The gearmotor that turns our robot's turret stands upright over its own pinion, and needs a support that holds it in mesh.

Datum: the pinion's axis on the turret floor's top face, x pointing away from the turret's axis. The floor has M6 tapped holes at x = -3 and 34, y = ±52, and 8 mm dowels at x = 16, y = ±50, which stand 10 mm proud. The motor's face must sit at 46 mm, shaft down. It has a 60 mm spigot, 2 mm high, and four M6 tapped holes on a 77 mm circle at 45°.

The pinion is 52.5 mm across. It meshes with a 162.5 mm gear centred at x = -102.5. Over that gear lies a 148 mm clamp ring, up to 34 mm high, and at x below -50 its springs stand higher still.

At worst the teeth push with 7.0 kN along y and 2.5 kN along x, 15 mm up. 40 a year.

The mesh is only as good as the line from dowels to spigot, so I mill the stool in one piece from 6061-T6 and hard anodise it. A welded one would have to be machined afterwards anyway.

It is a table on two legs. The top is 92 × 120 mm and 10 mm thick. Its underside at 36 mm passes 2 mm over the clamp ring, and its edge at x = -46 stays clear of the springs. The legs are 22 mm wide and 76 mm apart, so the pinion turns between them. They start at x = -12, behind the gear.

The tooth forces act 40 mm from the dowels' line and also twist the stool. Each dowel then takes about 5.3 kN, or 67 MPa on 10 mm of its hole, so the four M6 screws through the legs only have to clamp. The motor's screws come from below, because its threads face down, and are countersunk.

The part in OpenSCAD (millimetres):

```openscad
// Motor stool.

$fn = 96;

eps = 0.01;

M6 = 6;
M6_CLEAR = 6.6;
LEAD = 0.5;  // lead-in chamfer
PIN_D = 8;
CENTRE = [[0, 0]];
SLEW_PILOT = 60;
STOOL_H = 46;
STOOL_SCREWS = grid([-3, 34], [-52, 52]);
STOOL_DOWELS = grid([16], [-50, 50]);
SLEW_MOTOR_SCREWS = circle_of(4, 77, 45);

function grid(xs, ys) = [for (x = xs, y = ys) [x, y]];

function polar(radius, angle) = radius * [cos(angle), sin(angle)];

function circle_of(count, diameter, start = 0) =
    [for (k = [0 : count - 1]) polar(diameter / 2, start + 360 * k / count)];

module rect(x0, x1, y0, y1, r) {
    hull()
        for (x = [x0 + r, x1 - r], y = [y0 + r, y1 - r])
            translate([x, y]) circle(r);
}

module centred(length, width, r) {
    rect(-length / 2, length / 2, -width / 2, width / 2, r);
}

module pad(start, end) {
    translate([0, 0, start]) linear_extrude(end - start) children();
}

module drill(diameter, start, end, at = CENTRE) {
    for (p = at)
        translate([p[0], p[1], min(start, end) - eps])
            cylinder(d = diameter, h = abs(end - start) + 2 * eps);
}

// A chamfer of 45 degrees at the mouth of holes.
module bevel(diameter, width, mouth, toward, at = CENTRE) {
    for (p = at)
        translate([p[0], p[1], mouth])
            mirror([0, 0, toward > mouth ? 0 : 1])
                translate([0, 0, -eps])
                    cylinder(r1 = diameter / 2 + width + eps, r2 = diameter / 2, h = width + eps);
}

// A bore that fits, with its lead-in.
module seat(diameter, mouth, end, at = CENTRE) {
    drill(diameter, mouth, end, at);
    bevel(diameter, LEAD, mouth, end, at);
}

module countersink(size, clear, mouth, end, at = CENTRE) {
    drill(clear, mouth, end, at);
    bevel(clear, (2.24 * size - clear) / 2, mouth, end, at);
}

module stool() {
    difference() {
        union() {
            pad(STOOL_H - 10, STOOL_H) centred(92, 120, 8);
            for (side = [-1, 1])
                pad(0, STOOL_H) rect(-12, 46, side * 49 - 11, side * 49 + 11, 8);
        }
        seat(SLEW_PILOT, STOOL_H, STOOL_H - 10);
        countersink(M6, M6_CLEAR, STOOL_H - 10, STOOL_H, SLEW_MOTOR_SCREWS);
        drill(M6_CLEAR, 0, STOOL_H, STOOL_SCREWS);
        drill(PIN_D, 0, STOOL_H, STOOL_DOWELS);
    }
}

stool();
```
